- Two rocker breakers need to stand above the face of a rack power strip, with the opening under them covered.
- Coordinates in mm: x from the strip's cord end, y from its centre line, height from the face.
- Each breaker hangs under the mounting surface: case 50.8 x 19, centres at x 105.5, y ±9.6, two M3 threads 42.2 apart along x. The bezels stand up through it, 33 x 38.2 together.
- Two standoffs with M3 threads end at height 26.8, at x 58, y ±17.
- The face has M3 threads at x 155, y ±15. Their screws, on 6 mm toothed washers, must also earth the box, as the breakers carry 230 V.
- Also to be covered: screw heads at x 52, y ±7; screws on 6 mm washers at x 68, y ±19; a stud head at x 139.5, y −14.
- The strip is 56 wide; stay within it.
- Fingers press the rockers with up to 30 N.
- Quantity: 20,000 a year.

I make it from one blank of 1.2 mm DC01 steel, pierced and blanked in a single stroke with the burr on the inside, then folded and powder coated, with 8 mm lands masked round the two foot holes on the upper side. There the toothed washers bite on bare steel and earth the box. The foot folds first, then the ends, then the sides.

The standoffs set the top at 28 mm outside. The box runs from x 46 to 147, which covers every screw head and the stud. It is 50 mm wide: the inner walls stand at ±23.8 mm, clear of the washers that reach ±22.

One end wall turns out into a 15 mm foot with two screws, and the top rests on the standoffs at the other end. A press on the rockers is therefore carried on both sides of the breakers. The remaining lower edges stop 0.4 mm above the face, so they can't hold the box off its seats.

The bezel window is 33.6 x 38.8 mm. Reliefs 3.2 mm high free the top corners for folding, and below them the sides overlap the ends and close the corners.

CAD program (FreeCAD, mm):

```python
"""Breaker box."""

import FreeCAD as App
import Part
from FreeCAD import Vector

T = 1.2  # steel sheet, also its inside bend radius
PLAY = 0.4  # at edges that must not bear
M3_CLEAR = 3.4
M3_LOOSE = 3.8  # for screws whose place lies across a bend
BOX_X, BOX_W, BOX_H, BOX_FOOT, RELIEF = (46, 147), 50, 28, 15, 3.2
BOX_END_Y = BOX_W / 2 - T - 0.2  # below the reliefs, the end walls reach to the sides
BOX_Y = (BOX_W - T) / 2
BOX_LINE = [
    (BOX_X[0], PLAY),
    (BOX_X[0], BOX_H),
    (BOX_X[1], BOX_H),
    (BOX_X[1], T),
    (BOX_X[1] + BOX_FOOT, T),
    (BOX_X[1] + BOX_FOOT, 0),
    (BOX_X[1] - T, 0),
    (BOX_X[1] - T, BOX_H - T),
    (BOX_X[0] + T, BOX_H - T),
    (BOX_X[0] + T, PLAY),
]
BOX_SIDE_LINE = [
    (-BOX_W / 2, PLAY),
    (-BOX_W / 2, BOX_H),
    (BOX_W / 2, BOX_H),
    (BOX_W / 2, PLAY),
    (BOX_W / 2 - T, PLAY),
    (BOX_W / 2 - T, BOX_H - T),
    (-BOX_W / 2 + T, BOX_H - T),
    (-BOX_W / 2 + T, PLAY),
]
FOOT_SCREWS = [(155, -15), (155, 15)]
POSTS = [(58, -17), (58, 17)]
BREAKER_X, BREAKER_PITCH, BREAKER_HOLES = 105.5, 19.2, 42.2
BREAKERS = [(BREAKER_X, BREAKER_PITCH / 2), (BREAKER_X, -BREAKER_PITCH / 2)]
BREAKER_SCREWS = [(x + s * BREAKER_HOLES / 2, y) for x, y in BREAKERS for s in (-1, 1)]
BEZEL = 33
BEZEL_WINDOW = (BEZEL + 0.6, 2 * BREAKER_PITCH + 0.4)


def prism(points, direction):
    return Part.Face(Part.makePolygon(points + points[:1])).extrude(direction)


def fillet(shape, radius, middles):
    """Fillet the edges that have their middles at these points."""
    edges = [e for e in shape.Edges if any(e.CenterOfMass.isEqual(m, 1e-3) for m in middles)]
    return shape.makeFillet(radius, edges)


# top, end walls and foot
box = prism([Vector(x, -BOX_END_Y, z) for x, z in BOX_LINE], Vector(0, 2 * BOX_END_Y, 0))
box = fillet(box, T, [Vector(x, 0, BOX_H - T) for x in (BOX_X[0] + T, BOX_X[1] - T)])
box = fillet(box, 2 * T, [Vector(x, 0, BOX_H) for x in BOX_X])
box = fillet(box, T, [Vector(BOX_X[1], 0, T)])
box = fillet(box, 2 * T, [Vector(BOX_X[1] - T, 0, 0)])

reliefs = [
    Part.makeBox(BOX_X[1] - BOX_X[0], 2 * T, RELIEF, Vector(BOX_X[0], y - T, BOX_H - RELIEF))
    for y in (-BOX_W / 2 + T, BOX_W / 2 - T)
]

# top and side walls
sides = prism(
    [Vector(BOX_X[0] + 2 * T, y, z) for y, z in BOX_SIDE_LINE],
    Vector(BOX_X[1] - BOX_X[0] - 4 * T, 0, 0),
)
mid_x = sum(BOX_X) / 2
sides = fillet(sides, T, [Vector(mid_x, s * (BOX_W / 2 - T), BOX_H - T) for s in (-1, 1)])
sides = fillet(sides, 2 * T, [Vector(mid_x, s * BOX_W / 2, BOX_H) for s in (-1, 1)])

# the sides run on and close the corners
corners = [
    Part.makeBox(BOX_X[1] - BOX_X[0], T, BOX_H - RELIEF - PLAY, Vector(BOX_X[0], y - T / 2, PLAY))
    for y in (-BOX_Y, BOX_Y)
]

window = Part.makeBox(
    *BEZEL_WINDOW,
    T,
    Vector(BREAKER_X - BEZEL_WINDOW[0] / 2, -BEZEL_WINDOW[1] / 2, BOX_H - T),
)

holes = [
    Part.makeCylinder(d / 2, BOX_H + 2, Vector(x, y, -1))
    for d, places in ((M3_CLEAR, BREAKER_SCREWS + POSTS), (M3_LOOSE, FOOT_SCREWS))
    for x, y in places
]

result = box.cut(reliefs).multiFuse([sides] + corners).cut([window] + holes).removeSplitter()
Part.show(result)
```
